A driver tips a small steel lever to free the steering column's tilt lock, usually by feel and in gloves. The lever needs something to hold on its end.

The lever is a 6 mm rod. Measured from where the knob should begin, its M6 thread runs to 14 mm, followed by a plain 4 mm point that ends at 23 mm. There is no shoulder or nut to tighten against, and the knob must not work loose on rough tracks. The thread carries a locking patch.

Pressing takes only about 7 N, but people will grab it and knock it. It sees sun, mud and cleaning agents. 20,000 a year.

With no shoulder on the lever, the knob tightens against the point instead. Its bore is 23 mm deep with a flat floor, and screwing the knob home presses that floor on the lever's end. The thread is tapped 16 mm deep, 2 mm more than the lever uses, so it never binds first.

That lasting pressure would make a soft plastic creep and let go. Bakelite keeps it, and it stands sun and cleaners. It is pressed in a mould, drilled 5 mm over the thread's 16 mm, then tapped M6. The drill is needed because the moulded bore tapers to 4.7 mm at that depth, too tight for the tap.

The knob is 31 mm long and widens from 19 to 26 mm, so a gloved hand doesn't slip off the end. Six shallow flutes give grip for screwing it on. They leave at least 5.5 mm of wall round the thread at the thin end. Beyond the bore's floor, 8 mm of solid material takes the pressure and the knocks, and the outer edge is rounded by 3 mm.

The part in FreeCAD (millimetres):

```python
"""Knob."""

import math

import FreeCAD as App
import Part
from FreeCAD import Vector

LEVER_D = 6
KNOB_L = 31
KNOB_D = (19, 26)
KNOB_EDGE = 3
KNOB_THREAD = 16
KNOB_CORE = 23


def knob_section(d):
    rim_r = d / 2
    flute_r = 0.4 * d
    fillet_r = 0.15 * d
    flute = Vector(0.85 * d, 0, 0)

    # centre of the fillet between flute and rim
    r = rim_r - fillet_r
    reach = flute_r + fillet_r
    angle = math.acos((r**2 + flute.x**2 - reach**2) / (2 * r * flute.x))
    direction = Vector(math.cos(angle), math.sin(angle), 0)
    center = direction * r

    on_rim = direction * rim_r
    on_flute = flute + (center - flute) * (flute_r / reach)
    corner = center + (on_rim + on_flute - center * 2).normalize() * fillet_r

    half = [on_flute, corner, on_rim]
    sixth = [Vector(p.x, -p.y, 0) for p in reversed(half)]
    sixth.append(Vector(flute.x - flute_r, 0, 0))
    sixth += half
    sixth.append(Vector(math.cos(math.pi / 6), math.sin(math.pi / 6), 0) * rim_r)

    points = []
    for i in range(6):  # flutes
        turn = App.Rotation(Vector(0, 0, 1), 60 * i)
        points += [turn.multVec(p) for p in sixth]

    # each arc runs through three points and shares its ends with its neighbours
    n = len(points)
    return Part.Wire(
        [
            Part.Arc(points[i], points[i + 1], points[(i + 2) % n]).toShape()
            for i in range(0, n, 2)
        ]
    )


def knob_blank():
    bottom, top = (knob_section(d) for d in KNOB_D)
    top.translate(Vector(0, 0, KNOB_L))
    blank = Part.makeLoft([bottom, top], True, True)
    top_face = max(blank.Faces, key=lambda f: f.CenterOfMass.z)
    blank = blank.makeFillet(KNOB_EDGE, top_face.Edges)
    return blank.cut(Part.makeCone(2.5, 2.3, KNOB_CORE))


thread = Part.makeCylinder(LEVER_D / 2, KNOB_THREAD)  # tapped M6

result = knob_blank().cut(thread)
Part.show(result)
```
